Inside a transformer's oil tank, one phase's bushing doesn't stand in line with its coil. A rigid conductor must bridge the offset, from the bushing's stem to the end of a flexible braid.

Positions are from the stem's axis, seen from the front:

- Stem: M30, horizontal; the conductor is gripped between two nuts, 46 mm across flats.
- Braid: its pressed end is 60 mm wide and centred 180 mm to the right. It is brazed on, and needs a flat lap from 105 to 145 mm below the axis, parallel to the nuts' faces and level with the stem joint.
- Welded tank and core may miss each other sideways by 4 mm either way.
- 909 A continuously, at 3.5 A/mm² at most along its length.
- Neighbouring conductors at other voltages end 100 mm to the left and start 246 mm to the right.
- It lies in hot mineral oil. The braid takes up all movement in service.
- 300 a year.

Stem joint and braid lap lie in one plane, so the whole offset can be taken within a flat plate. It needs no bend, and is simply cut from 6 mm copper.

The arm is 60 mm wide, like the braid's end, which gives 360 mm² and 909 / 360 = 2.5 A/mm². It slants straight from the stem to the braid, the shortest way. Its end then turns upright into a pad 60 mm wide and 40 high, so that the braid laps on its full width.

At the stem a slot 31 mm high and 39 long takes the M30 thread. It lets the plate shift 4 mm to either side before the nuts are tightened, which covers the error between tank and core. With a round hole, the braid would have to take up that error too.

The plate reaches 30 mm left of the stem and 210 mm right of it. That leaves 70 and 36 mm of oil to its neighbours.

CAD program (OpenSCAD, mm):

```openscad
// Riser C.

$fn = 96;

LIMB_PITCH = 310;
RISER_W = 60;
RISER_T = 6;
TAKE_UP = 4;  // the slot at the stem gives so much each way
RISER_FOOT = 1075;
BRAID_LAP = 40;
BUSHING_Z = 1220;
BUSHING_PITCH = 130;
STEM_D = 30;

shift = LIMB_PITCH - BUSHING_PITCH;
low = RISER_FOOT - BUSHING_Z;
knee = low + BRAID_LAP;

module slot(w, a, b) {
    hull()
        for (p = [a, b])
            translate(p) circle(d = w);
}

translate([0, RISER_T, 0])
    rotate([90, 0, 0])
        linear_extrude(RISER_T)
            difference() {
                union() {
                    slot(RISER_W, [0, 0], [shift, knee]);
                    translate([shift, (low + knee) / 2])
                        square([RISER_W, BRAID_LAP], center = true);
                }
                slot(STEM_D + 1, [-TAKE_UP, 0], [TAKE_UP, 0]);
            }
```
